Inside a data plug, eight insulated wires of 0.95 mm must be held at 1.02 mm pitch while contact blades are pressed into them from below. Taking the cavity's end wall and floor as datum, the wire centres lie 1.55, 1.55, 2.25, 1.05, 1.05, 2.25, 1.55 and 1.55 mm up, and the blades enter 0.9 to 2.7 mm from the wall and stop 0.25 mm past the centres. The cavity tapers from 9.17 x 3.22 mm, 3.5 mm out, to 9.11 x 3.16 mm at the wall, with 0.55 mm wedges in its lower corners; a pair divider with solid upper corners stands 7.1 mm out and must back this part, leaving 3 mm where two pairs can cross. We need 4,000,000 a year, V-0 and see-through, threaded by hand.

Wires must go in easily from behind, yet be held firmly over the blades. Clear V-0 polycarbonate, moulded in two halves that open along the wires, gives straight 1 mm holes with 1.5 mm funnels.

Over the blades the bar is an open tray. Each wire is pressed up into its own shallow seat, and the tines have free access. Neighbouring holes on one level would leave a wall of 1.02 - 1.00 = 0.02 mm, which cannot be moulded, so a 0.6 mm slot joins them.

Two bevelled lower edges match the cavity's wedges and let the bar in one way up only. Two horns, 1.1 mm square, reach back to the divider's solid corners and leave 3.1 mm of free length between them for the crossing pairs. The gate sits in a well 0.5 mm deep in the underside, so its stub stays clear of the cavity's floor.

As drawn, the bar would lock in its mould. The two outermost funnels reach 1.55 + 0.75 = 2.30 mm above the cavity's floor, but the horns right behind them start at 3.15 - 1.10 = 2.05 mm, which traps 0.25 mm of the steel that forms each funnel. A round groove, as wide as the funnel's 1.5 mm mouth, must run from it along the horn's underside to the rear end. It leaves the horn 3.15 - 2.30 = 0.85 mm high at its thinnest, still backed by the divider's solid corner.

CAD program (FreeCAD, mm):

```python
"""Load bar. x runs back along the wires from 1.1 mm ahead of the cavity's end wall, z up from 0.35 mm above the cavity's floor."""

import math

import FreeCAD as App
import Part
from FreeCAD import Vector

DRAFT, PLAY, END_PLAY = 0.5, 0.05, 0.15
WIDTH = 11.68
REAR_H = 8
PITCH = 1.02
TOP = REAR_H / 2
PIN_Y = {pin: (4.5 - pin) * PITCH for pin in range(1, 9)}
FRONT_WALL = 1.1
BAR_FLOOR = -0.35
LOW, MID, HIGH = 0.7, 1.2, 1.9  # the cores' three levels in the load bar
LEVEL = {1: MID, 2: MID, 3: HIGH, 4: LOW, 5: LOW, 6: HIGH, 7: MID, 8: MID}
SHANK_X = (2, 3.8)
INSERT_W, INSERT_TOP, KEY = 9.1, 2.8, 0.6  # two bevelled edges let the load bar in one way up only
BAR_X, TRAY_END, GUIDE_END, HORN_W = (FRONT_WALL + PLAY, 5.1), SHANK_X[1] + END_PLAY, 4.6, 1.1
HOLE_D, FUNNEL_D, WAIST, SEAT = 1, 1.5, 0.6, 0.3
WELL_Y, WELL_W, WELL_D = 2 * PITCH, 1.2, 0.5  # sinks the gate's vestige under the face that slides in the housing
DIVIDER_X = (8.2, 10.4)


def span(x, y, z):
    """A box between two x, two y and two z; one number stands for a size about the axis."""
    x, y, z = (v if isinstance(v, tuple) else (-v / 2, v / 2) for v in (x, y, z))
    return Part.makeBox(x[1] - x[0], y[1] - y[0], z[1] - z[0], Vector(x[0], y[0], z[0]))


def funnel(x, y, z, d, length, mouth):
    """A lead-in that opens from the bore d toward the rear, and ends at x."""
    return Part.makeCone(d / 2, mouth / 2, length, Vector(x - length, y, z), Vector(1, 0, 0))


def section(x):
    """The corners of the bar's section at x, drawn in by the draft on either side of GUIDE_END."""
    inset = abs(x - GUIDE_END) * math.tan(math.radians(DRAFT))
    side, floor, top = INSERT_W / 2 - inset, BAR_FLOOR + inset, INSERT_TOP - inset
    key = KEY - (2 - math.sqrt(2)) * inset
    half = [(side - key, floor), (side, floor + key), (side, top)]
    return [Vector(x, y, z) for y, z in [*half, *[(-y, z) for y, z in half[::-1]]]]


def drafted(x):
    """The solid that narrows from GUIDE_END to x."""
    root, tip = section(GUIDE_END), section(x)
    outlines = [root, tip]
    outlines += [[root[i - 1], root[i], tip[i], tip[i - 1]] for i in range(len(root))]
    faces = [Part.Face(Part.makePolygon([*points, points[0]])) for points in outlines]
    return Part.Solid(Part.makeShell(faces))


bar = drafted(BAR_X[0]).fuse(drafted(DIVIDER_X[0]))
for tool in (
    span((BAR_X[1], DIVIDER_X[0]), INSERT_W - 2 * HORN_W, REAR_H),  # the pairs fan out between two horns, which bear on the divider
    span((BAR_X[1], DIVIDER_X[0]), WIDTH, (-TOP, INSERT_TOP - HORN_W)),
    span((0, TRAY_END), WIDTH, (-TOP, LOW + SEAT)),  # open to the blades, which press each core into its own seat
    span(BAR_X, (WELL_Y - WELL_W / 2, WELL_Y + WELL_W / 2), (-TOP, BAR_FLOOR + WELL_D)),  # the gate's well
):
    bar = bar.cut(tool)

for pin, y in PIN_Y.items():
    z = LEVEL[pin]
    bar = bar.cut(span((0, TRAY_END), (y - PITCH / 2, y + PITCH / 2), (-TOP, z + SEAT)))
    # the seams of a paired bore lie in the gap to its neighbour, so that its faces stay whole
    turn = 90 * ((LEVEL.get(pin + 1) == z) - (LEVEL.get(pin - 1) == z))
    hole = Part.makeCylinder(HOLE_D / 2, BAR_X[1], Vector(0, y, z), Vector(1, 0, 0))
    bar = bar.cut(hole.rotated(Vector(0, y, z), Vector(1, 0, 0), turn))
    if LEVEL.get(pin - 1) == z:
        bar = bar.cut(span((0, BAR_X[1]), (y, y + PITCH), (z - WAIST / 2, z + WAIST / 2)))
    lead_in = funnel(BAR_X[1], y, z, HOLE_D, BAR_X[1] - GUIDE_END, FUNNEL_D)
    bar = bar.cut(lead_in.rotated(Vector(0, y, z), Vector(1, 0, 0), turn))

result = bar.removeSplitter()
Part.show(result)
```
